- The last sheet of each of the two iron packs in a servo motor's rotor; 200,000 a year
- The packs meet end sheet to end sheet, one of them turned over, and must lie flat together
- Shaft: knurled seat 16.06 mm across, pressed through
- Magnets: ten round each pack, 8 mm wide, flat base 12.45 mm from the axis with 0.05 mm of glue under it; the base's edges have 0.7 mm chamfers
- The second pack's magnets sit 3° round from the first's, and the press has to set that angle by itself
- Sheet below: five round pegs, 1.22 mm across and 0.25 mm high, on a 10.3 mm radius, midway between magnets
- Peak torque 4.45 N m over the whole rotor, 6,000 rpm

Two packs that meet at a 3° twist can't have pegs between them, so this sheet takes its neighbour's pegs in plain 1.2 mm holes and has none of its own. At 0.5 mm thick it swallows the 0.25 mm pegs whole. It's stamped from M400-50A, since it carries the magnets' flux too.

The bore is 16 mm, which leaves 0.06 mm of press on the knurl. Ten flats at 12.4 mm carry the magnets. Between them stand ribs only 0.45 mm high, which fit into the magnets' chamfers: they space the magnets without bridging flux from one to the next.

Five holes of 2.5 mm set the skew. They lie at 19.5° from a magnet's middle, which is half the skew past the rib at 18°. Turn one pack over, pass the press tool's pins through both, and the magnet rows stand 3° apart. The operator has no angle to set.

The part in CadQuery (millimetres):

```python
"""Rotor end lamination."""

from math import cos, radians, sin
import cadquery as cq

SHEET = 0.5
LOCK_D = 1.2
PUNCH_R = 0.25
POLES, SKEW = 10, 3
CORE_SEAT_D = 16
CORE_FLAT = 12.4
CORE_RIB_H = 0.45
STACKING_HOLE_D, STACKING_HOLE_R = 2.5, 10.3
MAGNET_W = 8
MAGNET_CHAMFER = 0.7
MAGNET_PLAY = 0.02


def polar(r, angle):
    return (r * cos(radians(angle)), r * sin(radians(angle)))


def around(points, count):
    """The points (x, y), repeated round the axis."""
    turns = [radians(360 * k / count) for k in range(count)]
    return [(x * cos(a) - y * sin(a), x * sin(a) + y * cos(a)) for a in turns for x, y in points]


def rotor_outline():
    """A flat for each magnet, with a rib between the chamfers of neighbours."""
    foot = MAGNET_W / 2 - MAGNET_CHAMFER + MAGNET_PLAY
    side = [(CORE_FLAT, foot), (CORE_FLAT + CORE_RIB_H, foot + CORE_RIB_H)]
    points = around([*[(x, -y) for x, y in side[::-1]], *side], POLES)
    return cq.Sketch().polygon([*points, points[0]]).vertices().fillet(PUNCH_R)


STACKING_HOLES = around([polar(STACKING_HOLE_R, 180 / POLES + SKEW / 2)], POLES // 2)
ROTOR_LOCKS = around([polar(STACKING_HOLE_R, -180 / POLES)], POLES // 2)

result = (
    cq.Workplane("XY")
    .placeSketch(rotor_outline())
    .extrude(SHEET)
    .faces(">Z")
    .workplane(origin=(0, 0, 0))
    .hole(CORE_SEAT_D)
    .pushPoints(STACKING_HOLES)
    .hole(STACKING_HOLE_D)
    .pushPoints(ROTOR_LOCKS)
    .hole(LOCK_D)
)
```
